We need the right-hand wall of a benchtop glue robot's base. x counts from the machine's middle, y from the deck's front edge, z from the bench.

- Two cross bars end at x 284, at y 60 and 385, z 97. Each has two M6 threads 10 either side of a 5 mm pin that stands 6 proud.
- A bridge column lies against x 304. Its M6 bolts come in at y 428 and 476, z 33 and 97; 8 mm hollow dowels, 10 long, locate it round two of them.
- Floor: 3 thick, underside z 20, edge x 296, M4 screws at x 290, y 45, 155, 265, 375 and 500.
- Deck: 1.5 thick, top z 130, edge x 287.5.
- Front cheek: M4 at y 10, z 33 and 97. Rear panel: lies on y 525, M4 at x 294, same heights.

When the head hits its stop, the column is pushed sideways with 750 N at z 417. Spilt glue must not run off the deck into the base. 300 a year.

Every neighbour meets this wall along its length or at an end, so one constant section can serve them all. It is extruded in 6063-T6, sawn to 525 and anodised; 300 a year carry the die.

The neighbours leave 20 mm of thickness. Two closed cells with 3.5 mm outer walls save weight, and the solid bands round z 33 and 97 take the screws. The column's push gives 750 N × 352 mm = 264 N m about the middle of its joint. Over bolt rows 64 apart that is 4.1 kN, or 2.1 kN a bolt, so the M6 threads run right through the wall.

The hollow dowels are pressed in here on a diagonal, which fixes the column's angle as well as its place. The cross bars' M6 heads sink 6.5 into the outer face.

The deck rests on a ledge 3.5 wide. Outside it, a groove 3.5 wide and 5 deep catches drips before the outer rim. A step underneath hides the floor's edge.

CAD program (build123d, mm):

```python
"""Right side."""

from functools import cache
from build123d import *

PITCH = {2.5: 0.45, 3: 0.5, 4: 0.7, 5: 0.8, 6: 1, 8: 1.25, 10: 1.5, 12: 1, 14: 1, 6.35: 0.907, 9.728: 0.907, 13.157: 1.337}  # M12 and M14 are fine threads
G18, G14, UNF = 9.728, 13.157, 6.35  # ISO 228 pipe threads G1/8 and G1/4; 1/4-28 UNF
CORE = {**{d: round(d - p, 2) for d, p in PITCH.items()}, 8: 6.8, UNF: 5.5, G18: 8.8, G14: 11.8}  # tap drills
CLEAR = {3: 3.4, 4: 4.5, 5: 5.5, 6: 6.6, 8: 9}
SINK = {3: 6, 4: 8, 5: 9.5, 6: 11}  # counterbores for ISO 4762 heads
DOWEL = {3: (10, 6), 4: (10, 6), 5: (16, 10)}  # ISO 8734 pins: length, and how deep they are pressed in
HOLLOW_D = 8
HOLLOW_L = 10
TIGHT = 0.02
SLIP = 0.03
REAM = 0.2
DOWN = (0, 0, -1)
BACK = (0, 1, 0)
BOTH = (-1, 1)
SHEET = 1.5  # hood, deck and boxes; bent at a radius of one thickness
BASE_W, BASE_Z, DECK_Z = 608, 20, 130
BASE_D = 525
HALF = BASE_W / 2
SIDE_T, SIDE_WALL = 20, 3.5
SIDE_IN = HALF - SIDE_T
SIDE_BANDS = (33, 97)  # heights of the solid bands that take the screws
SIDE_CELLS = ((42, 89), (105, 121))
GROOVE_X, GROOVE_W, GROOVE_DEEP = 287.5, 3.5, 5  # drip groove beside the deck
FLOOR_T, FLOOR_HALF = 3, 296
FLOOR_Z = BASE_Z + FLOOR_T
FLOOR_SCREWS = [(s * (SIDE_IN + 6), y) for s in BOTH for y in (45, 155, 265, 375, 500)]
BAR_Y = (60, 385)
BAR_BOLT = 10
BAR_DOWEL = 5
BOLT_SINK = 6.5
REAR_SCREWS = [(s * (HALF - SIDE_T / 2), z) for s in BOTH for z in SIDE_BANDS]
CHEEK_LAP = 20
COLUMN_BANDS = (428, 476, 517.5)  # solid webs that take the screws
FOOT_BOLTS = [(y, z) for y in COLUMN_BANDS[:2] for z in SIDE_BANDS]
FOOT_DOWELS = FOOT_BOLTS[::3]
DUCT_Y = 496.5
DUCT_W = 25
DUCT_LOW = (48, 84)
UNDER = (Align.CENTER, Align.CENTER, Align.MAX)


def facing(way, points):
    """Places whose z points along way."""
    return [Plane(point, z_dir=way).location for point in points]


def drilled(d, depth):
    Cylinder(d / 2, depth, align=UNDER, mode=Mode.SUBTRACT)


def tapped(d, depth, through=False):
    """A thread at its major diameter; a blind one has three pitches of tap drill below it."""
    drilled(d, depth)
    if not through:
        drilled(CORE[d], depth + 3 * PITCH[d])


def counterbored(d, sink, depth):
    drilled(CLEAR[d], depth)
    drilled(SINK[d], sink)


def reamed(d, depth):
    """A blind reamed hole; its pilot drill runs 0.5 deeper."""
    drilled(d, depth)
    drilled(round(d - REAM, 1), depth + 0.5)


def dowel_socket(d):
    """It takes the end of a dowel that stands in the other piece."""
    reamed(d + SLIP, DOWEL[d][0] - DOWEL[d][1] + 0.5)


def hollow_seat(fit=-TIGHT):
    reamed(HOLLOW_D + fit, HOLLOW_L / 2 + 0.5)


def outline(points):
    """A face through corners (x, y) or (x, y, radius)."""
    if sum(a[0] * b[1] - b[0] * a[1] for a, b in zip(points, [*points[1:], points[0]])) < 0:
        points = points[::-1]
    with BuildSketch() as sketch:
        Polygon(*[p[:2] for p in points], align=None)
        for x, y, radius in (p for p in points if len(p) > 2):
            fillet(sketch.vertices().sort_by_distance((x, y, 0))[0], radius)
    return sketch.sketch


def oblong(xs, ys, radius):
    return outline([(xs[0], ys[0], radius), (xs[1], ys[0], radius), (xs[1], ys[1], radius), (xs[0], ys[1], radius)])


def prism(sketch, plane, start, end, mode=Mode.ADD):
    """Extrudes a sketch on a plane, between two distances along the plane's normal."""
    extrude(plane.offset(start) * sketch, amount=end - start, dir=plane.z_dir, mode=mode)


def side_section(side):
    """side: -1 left, 1 right."""
    deck = DECK_Z - SHEET
    corners = [(SIDE_IN, FLOOR_Z), (FLOOR_HALF + 0.3, FLOOR_Z), (FLOOR_HALF + 0.3, BASE_Z), (HALF, BASE_Z, 1), (HALF, DECK_Z, 1), (GROOVE_X + GROOVE_W, DECK_Z),
               (GROOVE_X + GROOVE_W, DECK_Z - GROOVE_DEEP), (GROOVE_X, DECK_Z - GROOVE_DEEP), (GROOVE_X, deck), (SIDE_IN, deck)]
    with BuildSketch() as section:
        add(outline([(side * p[0], *p[1:]) for p in corners]))
        for heights in SIDE_CELLS:
            add(oblong((side * (SIDE_IN + SIDE_WALL), side * (HALF - SIDE_WALL)), heights, 2), mode=Mode.SUBTRACT)
    return section.sketch


def base_side(side):
    out = (side, 0, 0)
    with BuildPart() as part:
        prism(side_section(side), Plane.XZ, -BASE_D, 0)
        with Locations(*facing(out, [(side * HALF, y + s * BAR_BOLT, SIDE_BANDS[1]) for y in BAR_Y for s in BOTH])):
            counterbored(6, BOLT_SINK, SIDE_T)
        with Locations(*facing(out, [(side * HALF, y, z) for y, z in FOOT_BOLTS])):
            tapped(6, SIDE_T, through=True)
        with Locations(*facing(out, [(side * HALF, y, z) for y, z in FOOT_DOWELS])):
            hollow_seat()
        with Locations(*facing((-side, 0, 0), [(side * SIDE_IN, y, SIDE_BANDS[1]) for y in BAR_Y])):
            dowel_socket(BAR_DOWEL)
        with Locations(*facing(out, [(side * HALF, CHEEK_LAP / 2, z) for z in SIDE_BANDS])):
            tapped(4, 9)
        with Locations(*facing(DOWN, [(x, y, FLOOR_Z) for x, y in FLOOR_SCREWS if x * side > 0])):
            tapped(4, 9)
        with Locations(*facing(BACK, [(x, BASE_D, z) for x, z in REAR_SCREWS if x * side > 0])):
            tapped(4, 10)
        if side < 0:
            prism(duct(DUCT_LOW), Plane.YZ, -HALF, -SIDE_IN, Mode.SUBTRACT)
    return part.part


def duct(heights):
    """A cable window into the left column."""
    return oblong((DUCT_Y - DUCT_W / 2, DUCT_Y + DUCT_W / 2), heights, 5.5)


@cache
def make_right_side():
    return base_side(1)


result = make_right_side()
```
